We need a closure for the top of a steel column in a palletizing robot's frame. It also anchors a plate that reaches forward over the lift slide.

The column is a square tube, 101.6 outside with a 6.35 wall and 12.7 outer corner radii. The cap sits on its end. A rail bar, welded to the column's front face after the cap, rises 8 mm past that end. The forward plate lies on the cap and is held by four M16 screws, 28 mm ahead of and behind the column's axis and 22 mm to each side. They enter up to 19 mm below the plate.

If the lift overruns, a buffer pushes that plate upward 144 mm ahead of the axis, with about 30 kN on average. Hoisting the machine pulls up with 4.3 kN at 136 mm. Two caps go into each robot, so 600 a year.

The screws need thread and the tube needs a weld, so this is a square of S235 plate: plasma-cut, bevelled below, welded on, and tapped once the frame is finished.

It measures 97.6 mm square with 10 mm corners. That is 2 mm inside the tube all round, which leaves a ledge on the tube's end for the weld, while the cap still rests on the wall.

The plate is 19.05 mm thick, 1.2 times the screw's diameter. In an overrun the forward plate tips about the cap's rear edge. The front screws then take 30 × 193 / 165 = 35 kN each. Over roughly 718 mm² of thread that is 49 MPa in shear. The buffer's peak force is higher than its average, so this joint belongs in the overrun test.

A fillet on the ledge alone is too weak for an overrun. In 2 mm its throat is only 1.4 mm. About the same rear edge, the weld's front and sides count for 97.6² × 5/3 = 15,900 mm², so the front carries 30,000 × 193 / 15,900 = 364 N/mm. That is 260 MPa, where about 208 is allowed for a fillet on S235. So the cap's lower edge has a 3 mm bevel at 45° all round. The weld must fill bevel and ledge and run 5 mm up the cap's side, without standing out past the tube's faces, as the rail bar lies against the front one. Its throat is then at least 4.5 mm, which brings the stress down to 81 MPa, and the cap still rests on 1.35 mm of the wall.

The model, in CadQuery:

```python
"""Column cap."""

import cadquery as cq


def corners(dx, dy, centre=(0, 0)):
    return [(centre[0] + a * dx / 2, centre[1] + b * dy / 2) for a in (1, -1) for b in (1, -1)]


T19 = 19.05
COLUMN = 101.6
EYE_SCREWS = corners(56, 44)
WELD_BEVEL = 3  # the weld fills it and the ledge, and runs 5 up the cap's side


cap = (
    cq.Workplane("XY")
    .rect(COLUMN - 4, COLUMN - 4)
    .extrude(T19)
    .edges("|Z")
    .fillet(10)
    .faces("<Z")
    .edges()
    .chamfer(WELD_BEVEL)
    .faces(">Z")
    .workplane(origin=(0, 0, T19))
    .pushPoints(EYE_SCREWS)
    .hole(16)
)

result = cap
```
